Insulate the front wall of a heated equipment box on a polar rover, from outside; the wall is 486 mm wide and 380 mm high, and may lose about 20 W with 40 K between inside and air. Seen from the front and measured from the wall's centre, a key switch with a 30 mm bezel is 110 mm to the left and a capped charging socket 190 mm to the left, both 83.5 mm up and worked with gloved fingers. Five cable sockets with 20 mm flanges sit in a row 114.5 mm down, at the middle and 60 and 110 mm to each side. A fitted cloth cover leaves about 20 mm at its tightest. Three sets a year.

The cover allows 20 mm, so the panel uses all of it. Closed-cell foam at about 0.035 W/mK passes 1.75 W/m²K at that thickness. Over 0.16 m² and 40 K this is 11 W, and the bare openings add a few more, within the 20 W.

Openings are kept to what hands need. Switch and charging socket each get a round 64 mm hole, which leaves 17 mm round the key's bezel for fingers. The holes are 80 mm apart, so a 16 mm web stays between them.

The five cable sockets share one window of 260 × 40 mm, with 10 mm of room round the outer flanges. Single holes would leave weak strips between sockets 50 mm apart.

The panel is 472 × 380 mm, 7 mm short of the wall at each side, with 6 mm corners. It is cut from sheet in one piece and glued on.

The model, in build123d:

```python
"""Front foam. Insulation"""

from build123d import *

AXLE_Z = 265
TUBE = 76
FRAME_TOP = AXLE_Z + TUBE / 2
RIVET_NUT_HEAD = 1.5
BUFFER_H = 30
BOX_W = 486
BOX_H = 380
WINDOW_R = 4
BOX_Z = FRAME_TOP + RIVET_NUT_HEAD + BUFFER_H
BOX_TOP = BOX_Z + BOX_H
PORT_Z = 410
PORT_Y = (60, 110)
PANEL_Z, KEY_SWITCH_Y, CHARGE_Y, FINGER_WINDOW = 608, 110, 190, 64  # key and charge socket, in the front wall behind windows in the jacket
FOAM_T = 20
FOAM_INSET = 7
FOAM_Z = (BOX_TOP + BOX_Z) / 2
PORT_WINDOW = ((0, PORT_Z - FOAM_Z), 2 * PORT_Y[1] + 40, 40)
length = BOX_W - 2 * FOAM_INSET
width = BOX_H
corner = 6
thickness = FOAM_T
holes = [((-y, PANEL_Z - FOAM_Z), FINGER_WINDOW) for y in (KEY_SWITCH_Y, CHARGE_Y)]
windows = [PORT_WINDOW]

with BuildPart() as plate:
    with BuildSketch():
        RectangleRounded(length, width, corner)
        for at, d in holes:
            with Locations(at):
                Circle(d / 2, mode=Mode.SUBTRACT)
        for at, a, b in windows:
            with Locations(at):
                RectangleRounded(a, b, WINDOW_R, mode=Mode.SUBTRACT)
    extrude(amount=thickness)

result = plate.part
```
